The part is the axle of a spring door hinge. Both leaves turn on it, and the closing spring twists inside it. Heights are from the face of the lower cap, on which it stands.

- Five plastic bearings of 10.2 mm bore, each 9.1 mm long, start at heights 11.6, 41.6, 71.6, 101.6 and 131.6 mm. They belong to the two leaves in turn.
- An upper cap closes the space at 146 mm. The axle must not jam between the caps.
- The spring inside is a pack of steel strips, 5 mm by up to 7.1 mm. It turns about the axis and must be kept from spreading.
- The side load is 160 N, which may fall on one end bearing.
- It is pushed through all the bearings at assembly without cutting them.
- The air can be damp, and the surface must stay smooth for the hinge's life.
- 50,000 are needed a year.

The outside is set by the bearings and the inside by the spring, so the wall is what remains to choose. The pack's corners sweep 8.7 mm. A 9 mm bore clears them and still holds the strips together. With 10 mm outside, the wall is 0.5 mm.

That is enough. With 160 N on an end bearing, 30 mm beyond the next, the bending stress is 160 × 30 / 33.8 mm³ = 142 MPa. Annealed 304 stainless yields at about 205 MPa, and it needs no coating that could wear off in the bearings.

Drawn tube comes at this size, so the part is only sawn and chamfered. The running clearance is left to the bearings.

At 145 mm it passes the top bearing, which ends at 140.7 mm, and keeps 1 mm of end float between the caps. The 0.15 mm chamfers, inside and out, protect the plastic and lead the strips in.

CAD program (OpenSCAD, mm):

```openscad
// Axle tube. The axle, with its origin at mid-length, 72.5 mm above the lower cap's face

$fn = 96;

LEAF_L = 180;
TUBE_D = 10;
TUBE_BORE = 9;  // as drawn; its bore keeps the blades from fanning out
TUBE_LEAD = 0.15;
END_FLOAT = 1;  // of tube and blades between the caps
PLUG_L = 17;
TUBE_L = LEAF_L - 2 * PLUG_L - END_FLOAT;

module tube() {
    ri = TUBE_BORE / 2;
    ro = TUBE_D / 2;
    h = TUBE_L / 2;

    rotate_extrude()
        polygon([
            [ri + TUBE_LEAD, -h],
            [ro - TUBE_LEAD, -h],
            [ro, -h + TUBE_LEAD],
            [ro, h - TUBE_LEAD],
            [ro - TUBE_LEAD, h],
            [ri + TUBE_LEAD, h],
            [ri, h - TUBE_LEAD],
            [ri, -h + TUBE_LEAD]
        ]);
}

tube();
```
